- Holds a robot arm on its pedestal and lets the supply cable in.
- Datum: pedestal top, z = 0, centre of the arm's first axis.
- Pedestal: 240 mm across, M10 threads on a 182 mm circle at 0°, 90°, 180° and 270°; 6 mm pins at (±91, 17).
- Above: the first joint's ring, 159 mm outside, rests at z = 69. Its socket is 150 mm in bore and 13.3 mm deep, with eighteen radial M4 screws at z = 76, from 10°, and a 4 mm keyway at 0°.
- Below: a loose cover disc, 168 mm across and 2.66 mm thick, with four M3 screws on a 159 mm circle at 45°. It must not touch the pedestal.
- Cable socket: M25 × 1.5 thread and a 31 mm flat, at 112°, z = 43.
- Load: 440 Nm tilting, 430 Nm twisting, 45 kg.
- 1,000 a year.

The foot is a short, wide tube on a plate, and the tube has to be hollow for the wiring. I cast it in A356 in a permanent mould. The inside narrows upward by at least 2° a side, from 150 mm at the floor to 138 mm at the top, so a plain steel core draws out below.

The plate is 17 mm thick, 174 mm across its flats and 206 mm across its corners. The corners point at the four bolts, so metal stands only where it is clamped. Even one pair of bolts would see just 440 / 0.182 = 2.4 kN. Each bolt gets a 22 mm machined seat, which cuts into the tube's side and still leaves over 5 mm of wall.

The spigot for the joint is turned to 149.96 mm and is 13 mm long. Its wall of almost 6 mm gives the M4 screws nearly one and a half diameters of thread. At 440 Nm it is stressed to about 6 MPa with the holes taken off.

The underside has a recess 3 mm deep, so the cover stays 0.34 mm clear of the pedestal.

CAD program (CadQuery, mm):

```python
"""Foot."""

from math import cos, radians, sin, tan
import cadquery as cq

SHOULDER_HEIGHT = 178
TEE = 96
LEAD_IN = 0.5
SPIGOT_FIT = 0.02  # play of a spigot between two links, a side, turned to H7/g6
PITCH = {3: 0.5}
CLEARANCE = {10: 11}
RIM = 1.5  # the bright rim beside each seam band
BAND_THICK = 0.8
RUN_GAP = 0.5

# Where two links meet: a keyed spigot in a socket, and radial screws under a seam band.
COLLAR_R, COLLAR_SCREW, COLLAR_COUNT = 79.5, 4, 18
BAND = 2.5 * COLLAR_SCREW + 1
COLLAR_LENGTH = RIM + BAND + RUN_GAP
SPIGOT_R = COLLAR_R - 2.5 - COLLAR_SCREW / 2
BORE_R = SPIGOT_R - 2 - COLLAR_SCREW
HEAD_R = COLLAR_R - BAND_THICK - 0.1
SCREW_LENGTH = 2 * COLLAR_SCREW + 2

FOOT_HEIGHT = SHOULDER_HEIGHT - TEE - COLLAR_LENGTH
FOOT_R, FOOT_ROOM_R = 83, 75
PLATE_SIDE, PLATE_R, PLATE_THICK = 174, 103, 17
BOLT_R, BOLT_SPOT, BOLT_SEAT = 91, 22, 16  # seats for ISO 7089 M10 washers
FOOT_DOWEL, FOOT_DOWEL_Y = 6, 17
COVER_R = 84
COVER_RECESS = 3
COVER_SCREW_R = 79.5
SOCKET_TURN = 112
SOCKET_Z = 43
SOCKET_SEAT = 79
SOCKET_SPOT = 31
SOCKET_THREAD = 25


def turned(*points):
    """A closed outline of (radius, z), revolved about z."""
    return cq.Workplane("XZ").polyline(points).close().revolve(360, (0, 0, 0), (0, 1, 0))


def circle(r, count, turn=0):
    return [(r * cos(radians(turn + 360 * k / count)), r * sin(radians(turn + 360 * k / count))) for k in range(count)]


def radial(turn, r, z):
    """A workplane on a cylinder, with its z pointing outward."""
    x, y = cos(radians(turn)), sin(radians(turn))
    return cq.Workplane(cq.Plane(origin=(r * x, r * y, z), xDir=(0, 0, 1), normal=(x, y, 0)))


def tapped_hole(d, depth):
    """A blind thread above z = 0, with the drill's run-out and point."""
    r, drilled = (d - PITCH[d]) / 2, depth + 2 * PITCH[d]
    return turned((0, 0), (d / 2, 0), (d / 2, depth), (r, depth), (r, drilled), (0, drilled + 0.6 * r))


def holes(points, d, z, height):
    return cq.Workplane("XY", origin=(0, 0, z)).pushPoints(points).circle(d / 2).extrude(height)


BOLTS = circle(BOLT_R, 4)
FOOT_DOWELS = [(BOLT_R, FOOT_DOWEL_Y), (-BOLT_R, FOOT_DOWEL_Y)]
COVER_SCREWS = circle(COVER_SCREW_R, 4, 45)


def foot_skin():
    outline = (
        cq.Sketch()
        .rect(PLATE_SIDE, PLATE_SIDE)
        .circle(PLATE_R, mode="i")
        .vertices()
        .fillet(12)
        .reset()
    )
    plate = (
        cq.Workplane("XY")
        .transformed(rotate=(0, 0, 45))
        .placeSketch(outline)
        .extrude(PLATE_THICK, taper=2)
        .faces(">Z")
        .edges()
        .fillet(1.5)
    )
    cove = [(FOOT_R + 0.5, PLATE_THICK + 0.6), (FOOT_R - 0.1, PLATE_THICK + 2)]
    body = (
        cq.Workplane("XZ")
        .moveTo(0, PLATE_THICK)
        .lineTo(FOOT_R + 1.7, PLATE_THICK)
        .spline(cove, includeCurrent=True)
        .lineTo(COLLAR_R, FOOT_HEIGHT)
        .lineTo(0, FOOT_HEIGHT)
        .close()
        .revolve(360, (0, 0, 0), (0, 1, 0))
    )
    return plate.union(body)


def foot_room():
    """The foot's inside as cast, from the floor upward."""
    draft = tan(radians(2))
    top = FOOT_HEIGHT + COLLAR_LENGTH
    return turned(
        (0, 0),
        (FOOT_ROOM_R, 0),
        (FOOT_ROOM_R - (FOOT_HEIGHT - 12) * draft, FOOT_HEIGHT - 12),
        (BORE_R + COLLAR_LENGTH * draft, FOOT_HEIGHT),
        (BORE_R, top),
        (0, top),
    )


spigot = (
    cq.Workplane("XY", origin=(0, 0, FOOT_HEIGHT))
    .circle(SPIGOT_R - SPIGOT_FIT)
    .extrude(COLLAR_LENGTH)
    .faces(">Z")
    .edges()
    .chamfer(LEAD_IN)
)
thread = tapped_hole(3, 8).val()
cover_threads = (
    cq.Workplane("XY", origin=(0, 0, COVER_RECESS))
    .pushPoints(COVER_SCREWS)
    .eachpoint(lambda place: thread.moved(place), True)
)

foot = (
    foot_skin()
    .union(spigot)
    .cut(foot_room())
    .cut(cq.Workplane("XY").circle(COVER_R + 0.3).extrude(COVER_RECESS))
    .cut(holes(BOLTS, CLEARANCE[10], 0, BOLT_SEAT))
    .cut(holes(BOLTS, BOLT_SPOT, BOLT_SEAT, FOOT_HEIGHT))
    .cut(holes(FOOT_DOWELS, FOOT_DOWEL, 0, PLATE_THICK))
    .cut(cover_threads)
    .cut(radial(SOCKET_TURN, SOCKET_SEAT, SOCKET_Z).circle(SOCKET_SPOT / 2).extrude(6))
    .cut(radial(SOCKET_TURN, SOCKET_SEAT, SOCKET_Z).circle(SOCKET_THREAD / 2).extrude(-10))
)

# the threads of the collar's screws, and of its key
places = [radial(360 * (k + 0.5) / COLLAR_COUNT, HEAD_R, FOOT_HEIGHT + RIM + BAND / 2) for k in range(COLLAR_COUNT)]
places.append(radial(0, SPIGOT_R, FOOT_HEIGHT + RIM + COLLAR_SCREW / 2 + 1))
for place in places:
    foot = foot.cut(place.circle(COLLAR_SCREW / 2).extrude(-(SCREW_LENGTH + 1)))

result = foot
```
